A servo motor drives a robot's elbow by a toothed belt. It needs a mount that fixes it to the cast arm and lets the fitter tighten the belt. The motor's axis is the origin, and x points toward the driven pulley.

- Motor: 40 mm square, pilot 30, two M4 threads on a 46 circle, at 45° and 225°. A brake on the far side of the mount shares these screws.
- Arm: a flat seat round the motor's opening, from y = ±22 outward, with M4 threads at y = ±28. The screws there have 9 mm washers under their heads.
- Adjustment: 3 mm along x.
- The belt runs 20.5 mm from the motor's face and pulls with up to 180 N.
- The shaft leaves no more than 3 mm for the mount under the brake.
- Dry, inside a cover. 1,500 a year.

Sliding the whole motor is the simplest way to tighten the belt; an idler would add a bearing and a bracket. That makes the mount a flat plate, laser-cut from 3 mm DC01 steel and zinc plated, which uses the thickness the shaft allows.

A 30.2 hole centres the motor by its pilot, and two 4.5 holes pass the shared screws. The plate is 41 wide where the motor sits and reaches out to ±35 in y, with tapering ears round the two fixing points. Slots there, 4.5 wide and 3 mm longer than a round hole, lie along x.

Only friction holds the setting. Two M4 screws at about 4 kN each, with 0.15, hold 1.2 kN against the belt's 180 N. The ears are about 39 mm wide along the belt where they reach the seat, which keeps the pull, 20.5 mm off the seat, from tilting the plate.

The part in FreeCAD (millimetres):

```python
"""J3 motor plate."""

import math

import FreeCAD as App
import Part
from FreeCAD import Vector

Z = Vector(0, 0, 1)
CLEAR = {3: 3.4, 4: 4.5, 5: 5.5, 6: 6.6, 8: 9}
MOTOR_PLATE = 3
TENSION = 3

pilot = 30
pcd = 46
bolts = 2


def polar(radius, angle):
    return radius * math.cos(math.radians(angle)), radius * math.sin(math.radians(angle))


def bolt_circle(pcd, count, start=0):
    return [polar(pcd / 2, start + 360 * k / count) for k in range(count)]


def up_down(half):
    return half + [(u, -v) for u, v in reversed(half)]


def outline(corners, radius, thickness):
    points = [Vector(u, v, 0) for u, v in corners]
    blank = Part.Face(Part.makePolygon(points + points[:1])).extrude(Z * thickness)
    upright = [e for e in blank.Edges if e.BoundBox.ZLength > thickness / 2]
    return blank.makeFillet(radius, upright)


def disc(d, spot, thickness):
    return Part.makeCylinder(d / 2, thickness, Vector(spot[0], spot[1], 0))


def slot(length, d, spot, thickness):
    u, v = spot
    h, r = length / 2, d / 2
    a, b = Vector(u - h, v - r, 0), Vector(u + h, v - r, 0)
    c, e = Vector(u + h, v + r, 0), Vector(u - h, v + r, 0)
    wire = Part.Wire([
        Part.LineSegment(a, b).toShape(),
        Part.Arc(b, Vector(u + h + r, v, 0), c).toShape(),
        Part.LineSegment(c, e).toShape(),
        Part.Arc(e, Vector(u - h - r, v, 0), a).toShape(),
    ])
    return Part.Face(wire).extrude(Z * thickness)


corners = up_down([(20.5, 21), (7, 35), (-7, 35), (-20.5, 21)])
radius = 3
screws = [(0, -28), (0, 28)]
thread = 4

holes = [disc(pilot + 0.2, (0, 0), MOTOR_PLATE)]
holes += [disc(CLEAR[4], spot, MOTOR_PLATE) for spot in bolt_circle(pcd, bolts, 45)]
holes += [slot(TENSION, CLEAR[thread], spot, MOTOR_PLATE) for spot in screws]

result = outline(corners, radius, MOTOR_PLATE).cut(holes)
Part.show(result)
```
